A wire drive in a welding machine is live at welding voltage, up to 100 V DC. It has to stand on an earthed steel tray without touching it electrically. Design what goes between.

- Datum: the common centre of both patterns; x is the short way, y the long way.
- The drive weighs 5.4 kg. Its flat underside is 76 x 166 mm, with four M6 threads, 12 mm deep, at x = ±27, y = ±70.
- The tray is 4 mm thick, with four clearance holes for M6 at x = ±27, y = ±35. Screws can enter from below.
- The drive may stand up to 25 mm above the tray.
- No screw may join drive and tray, and live screw heads must stay at least 5 mm from the tray.
- Metal dust settles here, so surface paths should be long.
- 40 a year; no tooling.

Two separate sets of screws keep the circuit open: one holds the drive to the block, the other holds the block to the tray. The block is phenolic laminate, which insulates, takes threads and stays firm under screw heads.

The thickness of 20 mm follows from the live screws. Their heads sit in 13 mm wells, 14 mm deep, cut from below. That leaves 6 mm of laminate to clamp. A 1.6 mm washer and a 6 mm head still end 6.4 mm above the tray, which closes the wells.

The tray's screws bite 12 mm into blind M6 threads. Their drilled holes stop 3.5 mm below the live face. At 82 x 172 mm the block stands out 3 mm along the drive's sides and 1.8 mm at its corners, where the block is rounded, so the path along its outer surface to the tray, where dust settles, is at least 1.8 + 20 = 21.8 mm. Inside the closed wells it is 14.5 mm from a centred washer, and 12.4 mm from one that touches the wall.

Every well, hole and thread is cut from the underside, so the block is drilled, tapped and routed from sheet in one clamping.

The part in CadQuery (millimetres):

```python
"""Drive insulator. The common centre of both patterns lies at x = 285, y = 0; z = 0 is the underside, which stands on the tray."""

import cadquery as cq

PITCH = {3: 0.5, 4: 0.7, 5: 0.8, 6: 1, 8: 1.25, 10: 1.5, 12: 1.75}
TAP_DRILL = {3: 2.5, 4: 3.3, 5: 4.2, 6: 5, 8: 6.8, 10: 8.5, 12: 10.2}
CLEAR = {3: 3.4, 4: 4.5, 5: 5.5, 6: 6.6, 8: 9, 10: 11, 12: 13.5}
DRIVE_FEET = [(x, y) for x in (258, 312) for y in (-70, 70)]
INSULATOR_T = 20
DRIVE_WELL = 14
DRIVE_WELL_D = 13
INSULATOR_BITE = 12
INSULATOR_FEET = [(x, y) for x in (258, 312) for y in (-35, 35)]


def tap(body, places, m, depth):
    """Blind threads, with the tap drill's run-on."""
    return (
        body.pushPoints(places).circle(m / 2).cutBlind(depth)
        .pushPoints(places).circle(TAP_DRILL[m] / 2).cutBlind(depth + 3 * PITCH[m])
    )


plate = (
    cq.Workplane("XY")
    .moveTo((DRIVE_FEET[0][0] + DRIVE_FEET[-1][0]) / 2, 0)
    .rect(DRIVE_FEET[-1][0] - DRIVE_FEET[0][0] + 2 * 14, 2 * 86)
    .extrude(INSULATOR_T)
    .edges("|Z").fillet(6)
    .pushPoints(DRIVE_FEET).circle(DRIVE_WELL_D / 2).cutBlind(DRIVE_WELL)
    .pushPoints(DRIVE_FEET).circle(CLEAR[6] / 2).cutBlind(INSULATOR_T)
)
plate = tap(plate, INSULATOR_FEET, 6, INSULATOR_BITE + 1.5)

result = plate
```
